The viewing head of our microscope, about 3 kg with its camera, must come off the arm and go back to the same place. One part under the head does this, and also holds the tube lens.

Zero is the arm lid's top face, on the optical axis.

- Lid, 6 mm thick: a conical seat, flanks at 60° to the face, 47.16 mm wide at the bottom and cut off by a 41 mm bore at the top. The head enters through a 46.4 mm hole, 3 mm off centre, then slides under two lugs. An M4 cone-point screw presses on the flank from one side, at -3.
- Head floor: 5 mm thick, lying on the lid, with a 36 x 0.75 thread through it.
- Tube lens: 30 mm, edge 4 mm, lower rim at 3.2. It is held by a 3 mm high ring with a 32 x 0.5 thread.
- A 30 x 1.5 mm window keeps dust off the lens from below.

Clear opening at least 27 mm. 100 a year.

The screw's hard point presses on a slanted flank and so draws the head down. On aluminium it would dig a pit, and the head would settle into it each time. So I use free-cutting steel, turned and blackened.

The cone matches the seat: 40.19 mm at the top, widening at 60°. Carried to the bottom it would be 47 mm wide and not pass the 46.4 mm hole. It therefore ends in a 1 mm high land of 45.96 mm.

Above the cone, a 36 x 0.75 thread screws into the head floor until the cone's upper face, a 2 mm shoulder, meets it. The neck goes on up to 11.2 mm at 34.8 mm diameter, to hold lens and ring. That leaves 1.4 mm of wall outside the ring's thread.

The lens rests at 3.2 on a ledge around a 27.5 mm bore. The window's seat is bored 2 mm deep from below, so the glass lies 0.5 mm inside when the head stands on a bench.

The model, in build123d:

```python
"""Head dovetail. Ring dovetail and cell of the tube lens"""

from math import radians, tan
from build123d import *

UP = (0, 0, 1)
DOWN = (0, 0, -1)
CUT = Mode.SUBTRACT


def facing(at, way, x=None):
    """A place whose z axis points along way."""
    return Location(Plane(at, x_dir=x, z_dir=way))


def spot(frame, *at):
    """A point of a frame, in the machine's coordinates."""
    return tuple((frame * Pos(*at)).position) if at else tuple(frame.position)


def heading(frame, way=UP):
    """A direction of a frame, in the machine's coordinates."""
    return tuple(Vector(spot(frame, *way)) - frame.position)


RUN = 0.04  # comes off a shaft that turns or slides
GAP = 0.2  # how far the thread of the lens's ring reaches below the lens's upper rim
RUN_OUT = 1  # the groove in which a fine inside thread ends
STAND = Location()
ARM_Z = (323, 406)
LID_T = 6
LENS_D = 30
LENS_EDGE = 4
LENS_RING_D = 32
LENS_RING_T = 3
DOVETAIL_ANGLE = 60
HEAD = Pos(0, 0, ARM_Z[1])
HEAD_FLOOR_T = 5
RING_DOVETAIL_D = 46
RING_LAND = 1
RING_THREAD = 36
RING_SLOPE = 1 / tan(radians(DOVETAIL_ANGLE))
RING_DOVETAIL_NECK = RING_DOVETAIL_D - 2 * (LID_T - RING_LAND) * RING_SLOPE
DUST_WINDOW = HEAD * facing((0, 0, 2 - LID_T), DOWN)
TUBE_LENS = HEAD * Pos(0, 0, 3.2)


def across(along, span, on=STAND):
    """The sketch plane at the start of a span, or at its end along Y. Its two axes are y, z along X; x, z along Y; x, y along Z."""
    plane = {"X": Plane.YZ.offset(span[0]), "Y": Plane.XZ.offset(-span[1]), "Z": Plane.XY.offset(span[0])}[along]
    return Plane(on * plane.location)


def raised(sketch, span, along="Z", mode=Mode.ADD, on=STAND):
    """Extrudes a sketch over a span of an axis."""
    plane = across(along, span, on)
    extrude(plane * sketch, span[1] - span[0], dir=plane.z_dir, mode=mode)


def outline(corners):
    """A polygon; a third number rounds that corner."""
    with BuildSketch() as sketch:
        Polygon(*[c[:2] for c in corners], align=None)
        for u, v, radius in (c for c in corners if len(c) == 3):
            fillet(sketch.vertices().sort_by_distance((u, v, 0))[0], radius)
    return sketch.sketch


def rod(d, span, at=((0, 0),), along="Z", mode=Mode.ADD, on=STAND):
    with BuildSketch() as sketch:
        with Locations(*at):
            Circle(d / 2)
    raised(sketch.sketch, span, along, mode, on)


def bore(d, span, at=((0, 0),), along="Z", on=STAND):
    rod(d, span, at, along, CUT, on)


def turned(profile, mode=Mode.ADD, on=STAND):
    """Revolves a closed profile of (diameter, z) or (diameter, z, corner radius) about z."""
    section = outline([(c[0] / 2, *c[1:]) for c in profile])
    revolve(Plane(on * Plane.XZ.location) * section, Axis(spot(on), heading(on)), mode=mode)


def stepped(start, *steps):
    """A shaft along z from start; each step is a diameter and where it ends."""
    ends = [start, *(z for _, z in steps)]
    turned([(0, start), *[(d, z) for (d, _), a, b in zip(steps, ends, ends[1:]) for z in (a, b)], (0, ends[-1])])


def relief_of(d, pitch, shoulder, way):
    """Span and diameter of the groove in which an outside thread ends; way leads from the shoulder to the thread."""
    return sorted((shoulder, shoulder + way * round(max(1.2, 1.5 * pitch), 1))), round(d - 1.4 * pitch, 1)


def groove(span, root, outside):
    turned([(root, span[0]), (outside, span[0]), (outside, span[1]), (root, span[1])], CUT)


def relief(d, pitch, shoulder, way):
    groove(*relief_of(d, pitch, shoulder, way), d)


def within(frame, place):
    """A place of the machine as a piece in that frame has it."""
    return frame.inverse() * place


def lens_seat(top, on=STAND):
    """The seat of a 30 mm lens at z = 0, and the thread of its ring up to top."""
    bore(LENS_D + 0.1, (0, top), on=on)
    bore(LENS_RING_D, (LENS_EDGE - GAP - RUN_OUT, top), on=on)


seat = within(HEAD, TUBE_LENS)
top = seat.position.Z + LENS_EDGE + LENS_RING_T + 1
with BuildPart() as part:
    turned([(0, -LID_T), (RING_DOVETAIL_D - RUN, -LID_T), (RING_DOVETAIL_D - RUN, RING_LAND - LID_T), (RING_DOVETAIL_NECK - RUN, 0), (0, 0)])
    stepped(0, (RING_THREAD, HEAD_FLOOR_T), (RING_THREAD - 1.2, top))
    relief(RING_THREAD, 0.75, 0, 1)
    bore(LENS_D + 0.1, (0, LID_T), on=within(HEAD, DUST_WINDOW))
    bore(LENS_D - 2.5, (-LID_T, top))
    lens_seat(10, seat)

result = part.part
```
